A gripper holds a steel drum between two curved jaws. Each jaw is a 5 mm steel shell, 294 mm in inside radius, hanging from a level top plate 6 mm thick and 271 mm wide. Your part stiffens the corner inside, between the shell's inner face and the underside of the top plate. Two go in each jaw, 10 degrees to either side of its middle.

Measured from the drum's axis, the top plate begins at 138 mm, the cylinder pulls on it at 197 mm, and its guide blocks are centred at 215 mm. The drum presses the shell outward with 980 N, 273 mm below the top plate. Nothing, fixings included, may hang lower than 105 mm below that plate, or the drum's lid will hit it. Yearly need: 80.

Pressing at 273 mm, the drum bends the corner with 980 x 0.273 = 268 N m. The 6 mm top plate alone would see 165 MPa there and would let the jaw spread. Two ribs, 6 mm thick and 100 mm deep, have a section modulus of 20,000 mm³ and bring it down to 13 MPa.

The depth comes from the lid: 100 mm plus a 5 mm fillet round the end just reaches the 105 mm limit. Inward, the rib runs 130 mm along the top plate, to 164 mm from the drum's axis. That takes it past both the guide blocks and the cylinder's pull, so the plate is stiff where it is held.

From there the rib tapers to 8 mm at its lower end. At the guide blocks, which take the bending, it is still 45 mm deep: two ribs have 4,050 mm³ there, and 268 N m gives 66 MPa. A 10 mm snipe clears the weld in the corner. It is a flat S235 blank, cut by laser and welded to both neighbours.

CAD program (build123d, mm):

```python
"""Jaw rib. The origin is the corner where the shell's inner face meets the top plate's underside; x runs inward to the drum's axis, y down the shell."""

from functools import cache
from build123d import *

SNIPE = 10
RIB_TIP = 8
JAW_TOP_T = 6
JAW_RIB_L = 130
JAW_RIB_H = 100


def gusset(w, tip, h, t):
    """A tapered rib, sniped at its root to clear the weld."""
    with BuildPart() as part:
        with BuildSketch():
            Polygon((SNIPE, 0), (w, 0), (w, t), (tip, h), (0, h), (0, SNIPE), align=None)
        extrude(amount=t)
    return part.part


@cache
def make_jaw_rib():
    return gusset(JAW_RIB_L, RIB_TIP, JAW_RIB_H, JAW_TOP_T)


result = make_jaw_rib()
```
